A small oil damper for a robot car's wheel needs its rod and piston. Heights count up from the top face of the lower spring seat at ride height; the seat has an M3 thread 6.2 mm deep. The rod passes a 4 mm O-ring and a guide with a 4.05 bore, whose top is at 17.6. The piston runs in a 12 mm bore filled with silicone oil. From ride height the damper closes by 11.3 mm, when the piston must still clear a diaphragm at 34, and opens by 1.9, when a 1 mm rubber washer under the piston meets the guide. With the wheel hanging, the rod is pulled with 75 N. The seat is screwed on after the rod is in its cylinder, with only the piston's top within reach. Yearly need: 800.

The heights fix the piston. Its underside belongs at 17.6 + 1.9 + 1 = 20.5, and its top must stay below 34 − 11.3 = 22.7, so it is 2 mm thick. Rod and piston are turned as one from 303 stainless, which leaves no joint to loosen in the oil. The 4 mm length is ground where the seal runs.

The piston is 11.92 mm across, and two 1.2 mm holes through it meter the oil.

At the lower end the rod narrows over 0.8 mm to 3.5, so that it enters the O-ring without cutting it. Then comes the M3 thread, with a relief of 2.2 mm that lets the seat pull up to the shoulder. That is the weakest section: 75/3.8 = 20 MPa.

A 2 mm hexagon socket in the piston's top takes a key, which holds the rod while the seat is tightened. No tool has to grip the ground surface.

The model, in FreeCAD:

```python
"""Piston rod.

z points up. The origin is on the rod's axis, 46.3 above the seat's top face; PISTON_TOP, SEAT_TOP and ROD_END are depths below it.
"""

import math
import FreeCAD as App
import Part
from FreeCAD import Vector

DAMPER_BORE = 12
ROD_D, PISTON_TOP, PISTON_L, ROD_END = 4, 23.8, 2, 52.5
ROD_THREAD, ROD_RELIEF, ROD_LEAD_IN = 3, (2.2, 1.5), (0.25, 0.8)
ROD_KEY = 2
ROD_KEY_DEPTH = 2.5
SEAT_TOP = 46.3


def ring(radius, count):
    turns = [math.radians(360 * k / count) for k in range(count)]
    return [(radius * math.cos(a), radius * math.sin(a)) for a in turns]


def turned(profile):
    """The body of revolution about z of corners (radius, z)."""
    points = [Vector(r, 0, z) for r, z in profile]
    face = Part.Face(Part.makePolygon(points + points[:1]))
    return face.revolve(Vector(0, 0, 0), Vector(0, 0, 1), 360)


def drill(top, points, diameter, depth):
    """Tools for holes that go down from the height top."""
    return [Part.makeCylinder(diameter / 2, depth, Vector(x, y, top - depth)) for x, y in points]


PISTON_R, ORIFICES = DAMPER_BORE / 2 - 0.04, ring(4, 2)
PISTON_ROD = [(ROD_THREAD / 2 - 0.3, -ROD_END), (ROD_THREAD / 2, 0.3 - ROD_END), (ROD_THREAD / 2, -SEAT_TOP), (ROD_D / 2 - ROD_LEAD_IN[0], -SEAT_TOP),
              (ROD_D / 2, ROD_LEAD_IN[1] - SEAT_TOP), (ROD_D / 2, -PISTON_TOP - PISTON_L), (PISTON_R, -PISTON_TOP - PISTON_L), (PISTON_R, -PISTON_TOP)]


def hexagon(flats, start, length):
    points = [Vector(x, y, start) for x, y in ring(flats / math.sqrt(3), 6)]
    return Part.Face(Part.makePolygon(points + points[:1])).extrude(Vector(0, 0, length))


rod = turned([(0, -ROD_END), *PISTON_ROD, (0, -PISTON_TOP)])

# the thread's relief
relief_base = Vector(0, 0, -SEAT_TOP - ROD_RELIEF[1])
relief = Part.makeCylinder(ROD_D, ROD_RELIEF[1], relief_base)
relief = relief.cut(Part.makeCylinder(ROD_RELIEF[0] / 2, ROD_RELIEF[1], relief_base))
rod = rod.cut(relief)

for hole in drill(-PISTON_TOP, ORIFICES, 1.2, PISTON_L):
    rod = rod.cut(hole)
for hole in drill(-PISTON_TOP, [(0, 0)], ROD_KEY - 0.1, ROD_KEY_DEPTH + 0.5):
    rod = rod.cut(hole)
rod = rod.cut(hexagon(ROD_KEY, -PISTON_TOP, -ROD_KEY_DEPTH))  # a key holds the rod while the spring's seat is tightened

result = rod
Part.show(result)
```
